- Carries the magnets of a joint motor on its hollow shaft, in a small walking robot.
- Datum: rear face of the rear shaft bearing, on the axis; plus is forward.
- Shaft tail: knurled, 5.78 mm over its crests, from 0 to -2.4 mm. A plastic guide, 5.73 mm across, fills the same bore on to -3.9 mm.
- Bearing: the inner ring (6 to 8.2 mm diameter) must be held at 0; the outer ring must stay free.
- Magnet ring: 14 poles, 32.4 mm bore, 35.4 mm outside, from -3.4 to +8.6 mm. About 0.88 T enters the part from it.
- Sensor ring magnet: 14 mm bore, 20 mm outside, front face at -3.4 mm.
- Fixed parts: an 18 mm bearing hub forward of 0, and a wall at +10.8 mm.
- 1.15 N m peak, 2160 rpm, indoors.
- 540 a year.

The part must conduct flux between neighbouring poles, so it has to be magnetic steel. Free-cutting 11SMnPb30 turns well from bar.

Half a pole is 3.6 mm of circumference. Its flux passes through the wall: 0.88 × 3.6 / 2 = 1.6 T at 2 mm. A 1.5 mm wall would need 2.1 T, which is beyond saturation.

The outside is 32.36 mm, a slip fit for bonding the magnets. They slide on from the rear until they meet a 0.8 mm lip at the front. The cup is open forward, so the bearing hub stands inside it and the motor stays short. The floor is 1.2 mm thick.

A 7.6 mm boss touches only the bearing's inner ring. Around it the metal steps back by 0.7 mm to clear the outer ring. The 5.7 mm bore takes shaft and guide in line; at peak torque the knurl carries 1.15 / 0.00285 = 400 N. A 0.5 mm high pilot on the rear centres the sensor ring.

CAD program (build123d, mm):

```python
"""Large rotor cup. The magnets' back iron, with 1.6 T in its wall. They are bonded round it; the encoder ring sits on its rear.

z = 0 is the front face of the whole joint module; the datum, the rear face of the rear shaft bearing, lies at z = -36.9. Plus is forward.
"""

from dataclasses import dataclass
from math import hypot, sqrt
from build123d import *

LEAD_IN = 0.4  # chamfer at seats and spigots
SLIP = 0.04  # a spigot is this much under its bore
BALL_BEARINGS = {"MR84": (4, 8, 3), 686: (6, 13, 5), 688: (8, 16, 5), 6800: (10, 19, 5), 6802: (15, 24, 5)}
SUN_TEETH = 12
PLANET_TEETH = 24
BACKLASH = 0.04
LIP, BEARING_WIDTH, RETAINER = 1, 5, 2  # one behind the other, from the front face
GEARS_FRONT = LIP + BEARING_WIDTH + RETAINER
HUB_END = 0.2 - LIP - BEARING_WIDTH  # the hub ends inside the narrowest bearing, so the retaining ring always bears on the inner ring
END_PLAY = 0.2
COVER = 1.5
ROD_SEAT = 9
ROD_GUIDE = 1.5
ROD_MAGNET_GAP = 1.8
ENCODER_RING, RING_PILOT = (14, 20, 3), 0.5  # poled like the rotor, so it has no field on the axis: 75 mT at the rotor's sensor
AIR_GAP = 0.3
WINDING_HEAD = 1.8
MAGNET = 1.5
BACK_IRON = 2
THRUST_DISC = 0.3
MOUNT_PLATE = 2
CUP_FLOOR = 1.2
BOARD = 1.2
TERMINAL_RING = 0.8
MOTOR_SOCKET = 2.4


@dataclass(frozen=True)
class Module:
    name: str
    train: str  # the size whose flange, first stage, shaft and board it has
    width: float
    length: float
    corner: float
    plain: float  # length at the front without flutes
    window: tuple  # shows the ring gear: width, length, and how far it lies from the front face
    holes: tuple  # case holes in one quarter
    case_screw: float
    cover_screw: tuple  # M2 of bearing cap and rear cover, in one quarter
    bearing: tuple  # crossed roller bearing: bore, outside
    flange: tuple  # diameter, stand-out, spigot
    bolts: tuple  # circle, thread
    tooth: float
    faces: tuple  # width of the planets: output stage, first stage
    carrier: float
    pin: tuple  # the planets' pins: size, tolerance, and how far under size that is
    pin_lengths: tuple  # output stage, first stage
    pin_seat: float  # how much of an output pin is in retaining ring and flange
    bush: tuple  # in the planets: outside, and the length in each stage
    ring: float
    o_ring: float  # bore
    ring_pin: tuple  # length, angle of the first
    room: float  # bore round the motor
    rotor_bearing: int | str
    hub: float
    stator: tuple  # diameter, stack, bore
    board: float
    torque: tuple  # rated, peak, N m
    rpm: int
    grams: tuple  # stator, magnets, bearing
    case: str = ""  # the name of a housing of its own

    @property
    def orbit(self):
        return self.tooth * (SUN_TEETH + PLANET_TEETH) / 2

    @property
    def thinning(self):
        """What comes off each tooth."""
        return self.tooth * BACKLASH / 2

    @property
    def pin_d(self):
        return self.pin[0] - self.pin[2]

    @property
    def span(self):
        return self.length + COVER

    @property
    def diagonal(self):
        """From the axis to the flat of a corner."""
        return (self.width - self.corner) / sqrt(2)

    @property
    def window_depth(self):
        """Just through the wall at its ends. Before the ring gear it leaves a floor, which keeps the grease in."""
        return round(self.width / 2 - sqrt(self.ring ** 2 - self.window[0] ** 2) / 2 + 0.1, 1)

    @property
    def socket_mouth(self):
        return self.board / 2 - 1.5

    @property
    def motor_socket(self):
        """From the axis to the row of the phase pins."""
        return self.board / 2 - 7.3

    @property
    def dowel(self):
        """The dowel in the flange: diameter, and distance from the axis."""
        return self.bolts[1], self.bearing[0] / 2 - 3

    @property
    def cup_bore(self):
        return BALL_BEARINGS[self.rotor_bearing][0] - 0.3

    # The stack inside, as the z of each piece's rear face
    @property
    def second_z(self):
        return -GEARS_FRONT - END_PLAY - self.faces[0]

    @property
    def carrier_z(self):
        return self.second_z - END_PLAY - self.carrier

    @property
    def first_z(self):
        return self.carrier_z - END_PLAY - self.faces[1]

    @property
    def ring_z(self):
        return self.first_z - END_PLAY

    @property
    def disc_z(self):
        return self.ring_z - THRUST_DISC

    @property
    def stator_z(self):
        return self.disc_z - MOUNT_PLATE - 0.4 - WINDING_HEAD - self.stator[1]

    @property
    def hub_z(self):
        return self.stator_z + CUP_FLOOR + ROD_GUIDE + 0.7

    @property
    def cup_z(self):
        return self.stator_z - RING_PILOT

    @property
    def board_z(self):
        return self.stator_z - WINDING_HEAD - TERMINAL_RING - END_PLAY - MOTOR_SOCKET - BOARD

    @property
    def rod_z(self):
        return self.board_z + BOARD + ROD_MAGNET_GAP

    @property
    def rod_length(self):
        return HUB_END + ROD_SEAT - self.rod_z


LARGE = Module(
    name="Large", train="Large", width=60, length=53, corner=8.5, plain=15.5, window=(21, 9, 6.5), holes=((23, 23),), case_screw=4, cover_screw=(26, 16.5),
    bearing=(40, 51), flange=(45, 4, 16), bolts=(32, 4), tooth=0.8, faces=(7, 4), carrier=4, pin=(6, "f7", 0.02), pin_lengths=(16, 8), pin_seat=9,
    bush=(8, 6, 4), ring=56, o_ring=52, ring_pin=(12, 135), room=56.4, rotor_bearing=686, hub=18, stator=(52, 12, 36), board=54, torque=(10, 36), rpm=60,
    grams=(104, 13, 30))
TOP = (Align.CENTER, Align.CENTER, Align.MAX)
Z = Vector(0, 0, 1)


def mouth(at, out):
    """The place of a hole or screw in a face that looks along out."""
    return Plane(Vector(at), z_dir=Vector(out)).location


def on_face(z, points, out=1):
    return [mouth((x, y, z), out * Z) for x, y in points]


def outline(points, radius=0, mode=Mode.ADD):
    """A polygon in the open sketch; a third number in a point, or else radius, rounds that corner."""
    area = sum(a[0] * b[1] - a[1] * b[0] for a, b in zip(points, [*points[1:], points[0]]))
    face = Face(Wire.make_polygon([p[:2] for p in (points if area > 0 else points[::-1])]))
    for p in points:
        if r := (p[2] if len(p) > 2 else radius):
            face = face.fillet_2d(r, [min(face.vertices(), key=lambda v: hypot(v.X - p[0], v.Y - p[1]))])
    add(face, mode=mode)


def turned(points, mode=Mode.ADD):
    """Revolves a section of (radius, z) about z."""
    with BuildSketch(mode=Mode.PRIVATE) as sketch:
        outline(points)
    revolve(Plane.XZ * sketch.sketch, Axis.Z, mode=mode)


def holes(places, diameter, depth):
    with Locations(*places):
        Cylinder(diameter / 2, depth, align=TOP, mode=Mode.SUBTRACT)


def magnet_ring(size):
    outer = size.stator[2] / 2 - AIR_GAP
    return outer - MAGNET, outer


size = LARGE

wall, boss, pilot = magnet_ring(size)[0] - SLIP / 2, BALL_BEARINGS[size.rotor_bearing][0] / 2 + 0.8, (ENCODER_RING[0] - SLIP) / 2
shoulder, floor = size.stator_z + size.stator[1], size.stator_z + CUP_FLOOR
with BuildPart() as cup:
    turned([(0, size.cup_z), (pilot, size.cup_z), (pilot, size.stator_z), (wall - LEAD_IN, size.stator_z), (wall, size.stator_z + LEAD_IN), (wall, shoulder),
            (wall + 0.8, shoulder), (wall + 0.8, shoulder + 0.8), (wall - BACK_IRON, shoulder + 0.8), (wall - BACK_IRON, floor), (boss + 1.5, floor),
            (boss + 1.5, floor + ROD_GUIDE), (boss, floor + ROD_GUIDE), (boss, size.hub_z), (0, size.hub_z)])
    holes(on_face(0, [(0, 0)]), size.cup_bore, size.length)

result = cup.part
```
